- Two of these guide the sliding shutter of a vending machine's hand-out hatch, on the inside of the door. 400 a year.
- Datum: the hatch's middle on the door's outer face; x sideways, y inward, z up. The door's inner face is at y = 1.5 mm.
- Shutter: painted aluminium plate, 140 wide, at y = 2 to 5. Shut, it spans z = −91 to 150; it rises 200.
- Its screw pulls at y = 30, with 15 N in use and 50 N at stall.
- Inward of x = ±60 the space belongs to the stops; light-curtain housings begin at x = ±83.5.
- On one side, two flat end switches sit on the guide's inner face at z = 120 and 320.
- M4 studs, pressed flush into the door, stand on its inner face at x = ±76.5 and z = −80, 120 and 320.
- Nothing may show on the door's front.
- Syrup and water splash; it runs without grease.

Acetal slides dry on paint and takes no harm from water or syrup. The section is the same all along, so the guide is sawn from flat bar, rebated in one pass and drilled.

It is 20 × 10 mm overall, from x = 63 to 83, which fits between stops and light curtain. The rebate and the door's own skin, with slide tape on it, make the groove. The plate has 0.3 mm at its edge and 0.6 mm in all across its thickness, and it sits 7 mm deep behind the lip. The screw pulls 26.5 mm off the plate, but even at stall that is 50 × 26.5 / 241 = 5.5 N at the plate's ends. One end presses on the lip, but the other would rub on the door's bare skin, paint on paint. So before the guides go on, the skin in each groove gets a strip of polyethylene slide tape, 6 mm wide and 0.2 mm thick, over the guide's whole length. The model is of the guide alone and doesn't show this tape.

At 484 mm the guide runs from z = −122 to 362, past the plate's ends in both positions. Three 4.5 mm holes, 200 mm apart, fit studs on the door's inside. They are symmetrical about the middle, so one piece serves both sides, and the upper two also place the switches.

The model, in OpenSCAD:

```openscad
// Shutter guide for the +x side. x and y are from the hatch's datum; z is from the guide's middle, 120 above the hatch's.

$fn = 96;
eps = 0.01;

CLEAR_M4 = 4.5;  // ISO 273

WALL = 1.5;
SHUTTER_W = 140;
SHUTTER_Y = 2;
SHUTTER_T = 3;
SHUTTER_STROKE = 200;
GUIDE_X = 63;
GUIDE_W = 20;
GUIDE_T = 10;
GUIDE_L = 484;
// slide tape, 0.2 thick on the door's skin, leaves 0.3 on the plate's other face too
REBATE_X = SHUTTER_W / 2 + 0.3;
REBATE_Y = SHUTTER_Y + SHUTTER_T + 0.3;
GUIDE_SECTION = [
    [REBATE_X, WALL],
    [GUIDE_X + GUIDE_W, WALL],
    [GUIDE_X + GUIDE_W, WALL + GUIDE_T],
    [GUIDE_X, WALL + GUIDE_T],
    [GUIDE_X, REBATE_Y],
    [REBATE_X, REBATE_Y]
];

module stud_holes() {
    for (z = [-SHUTTER_STROKE, 0, SHUTTER_STROKE])
        translate([GUIDE_X + 13.5, WALL - eps, z])
            rotate([-90, 0, 0])
                cylinder(d = CLEAR_M4, h = GUIDE_T + 2 * eps);
}

difference() {
    linear_extrude(height = GUIDE_L, center = true)
        polygon(GUIDE_SECTION);
    stud_holes();
}
```
